Design the beam that carries the wheels inside one rubber track of a 273 kg mower. Heights are from the ground, lengths from the rear roller's axle. Three rollers, 100 mm in diameter, sit at 0, 295 and 590 mm, 80 mm high; a 160 mm idler sits at 886 mm, 110 mm high, and must slide 40 mm back and 20 mm forward. All wheels are 110 mm wide, on axles 115.6 mm long held by an M12 bolt at each end. Frame tubes weld to the inner side at 55, 125 and 665 mm, jack-screw lugs to both sides at 805 mm, and a top roller's bracket on top at 205 mm. The lower track's teeth reach 50 mm high. One roller may carry 1,340 N. A turn against a stump puts 1,100 N sideways on the idler, which must leave no set. Yearly need: 600.

The wheels need support at both ends, so the beam is a channel open downward, laser cut and bent from 4 mm plate. It is 116 mm wide inside: the wheels get 3 mm each side, and the axles 0.4 mm of play that their bolts draw shut. Its lower edge at 58 mm clears the track's teeth.

The web stops 6 mm behind the idler's rearmost position, and the flanges run on as a fork with a 60 mm slot travel. This fork decides the material. At the rounded relief where it leaves the web, 62 mm of depth remains, a modulus of 62 × 4² / 6 = 165 mm³ per flange. With 550 N on each at 130 mm, free flanges would see 433 MPa. The clamped axle ties them together and can halve that to 217. The true value lies between, so I use S355, bent with an 8 mm inside radius, and the fork is to be tested for set. The 16 mm relief radius avoids a sharp notch at the root.

The part in FreeCAD (millimetres):

```python
"""Track beam. X runs across from its middle, Y forward with the rear roller's axle at 295, Z up from the ground."""

import math
import FreeCAD as App
import Part
from FreeCAD import Vector

HEAVY = 4
CLEAR = {4: 4.5, 6: 6.6, 8: 9, 10: 11, 12: 13}  # holes for screws
CARCASS = 14
TREAD = 16
TRACK_T = CARCASS + TREAD
ROLLER_D = 100
IDLER_D = 160
ROLLER_YS, ROLLER_Z = (295, 590, 885), TRACK_T + ROLLER_D / 2
IDLER = (1181, TRACK_T + IDLER_D / 2)
BEAM_IN, BEAM_TOP, BEAM_BOTTOM = 116, 148, 58
BEAM_BEND_R, BEAM_RELIEF = 2 * HEAVY, 16  # inside radius for S355; radius of the relief where the idler's fork leaves the web
IDLER_BACK, IDLER_AHEAD = 40, 20  # back to fit the track, ahead to take it up
BEAM_START = 240
WEB_END = IDLER[0] - IDLER_BACK - IDLER_D / 2 - 6
BEAM_OUT = BEAM_IN / 2 + HEAVY


def block(half_width, y0, y1, bottom, top, r):
    """A bar along Y, with its two upper edges rounded."""
    bar = Part.makeBox(2 * half_width, y1 - y0, top - bottom, Vector(-half_width, y0, bottom))
    edges = [e for e in bar.Edges
             if abs(e.CenterOfMass.z - top) < 0.01 and abs(abs(e.CenterOfMass.x) - half_width) < 0.01]
    return bar.makeFillet(r, edges)


def at(y, z):
    """A point of the side profile, which is drawn to the left of the beam."""
    return Vector(-BEAM_IN, y, z)


def rim(y, z, r, angle):
    """The point at an angle, in degrees, on a circle of the side profile."""
    return at(y + r * math.cos(math.radians(angle)), z + r * math.sin(math.radians(angle)))


def arc(y, z, r, start, end):
    return Part.Arc(rim(y, z, r, start), rim(y, z, r, (start + end) / 2), rim(y, z, r, end)).toShape()


def prism(edges):
    """The side profile within the edges, extruded across the beam."""
    return Part.Face(Part.Wire(edges)).extrude(Vector(2 * BEAM_IN, 0, 0))


idler_y, idler_z = IDLER
nose_y, nose_r = idler_y + IDLER_AHEAD, BEAM_TOP - HEAVY - BEAM_BEND_R - idler_z
beam_end = nose_y + 2 * nose_r

# bent sheet, open below
beam = block(BEAM_OUT, BEAM_START, beam_end, BEAM_BOTTOM, BEAM_TOP, BEAM_BEND_R + HEAVY)
beam = beam.cut(block(BEAM_OUT - HEAVY, BEAM_START - 1, beam_end + 1, BEAM_BOTTOM - 1, BEAM_TOP - HEAVY, BEAM_BEND_R))

# the web ends before the idler; the flanges run on below the bend as a fork
fork_top = idler_z + nose_r
low_z = BEAM_BOTTOM + nose_r
way = math.degrees(math.atan2(idler_z - low_z, nose_y - idler_y)) - 90
outline = [
    Part.makePolygon([at(WEB_END, fork_top), at(WEB_END, BEAM_TOP + 1), at(BEAM_START, BEAM_TOP + 1),
                      at(BEAM_START, BEAM_BOTTOM + 14), at(BEAM_START + 14, BEAM_BOTTOM), at(idler_y, BEAM_BOTTOM)]).Edges,
    [arc(idler_y, low_z, nose_r, -90, way),
     Part.LineSegment(rim(idler_y, low_z, nose_r, way), rim(nose_y, idler_z, nose_r, way)).toShape(),
     arc(nose_y, idler_z, nose_r, way, 90),
     Part.LineSegment(at(nose_y, fork_top), at(WEB_END + 2 * BEAM_RELIEF, fork_top)).toShape(),
     arc(WEB_END + BEAM_RELIEF, fork_top, BEAM_RELIEF, 0, -180)],
]
beam = beam.common(prism(outline[0] + outline[1]))

hole_r = CLEAR[12] / 2
back, ahead = idler_y - IDLER_BACK, idler_y + IDLER_AHEAD
slot = prism([
    Part.LineSegment(at(back, idler_z - hole_r), at(ahead, idler_z - hole_r)).toShape(),
    arc(ahead, idler_z, hole_r, -90, 90),
    Part.LineSegment(at(ahead, idler_z + hole_r), at(back, idler_z + hole_r)).toShape(),
    arc(back, idler_z, hole_r, 90, 270),
])
beam = beam.cut(slot)
for y in ROLLER_YS:
    beam = beam.cut(Part.makeCylinder(hole_r, 2 * BEAM_IN, at(y, ROLLER_Z), Vector(1, 0, 0)))

result = beam.removeSplitter()
Part.show(result)
```
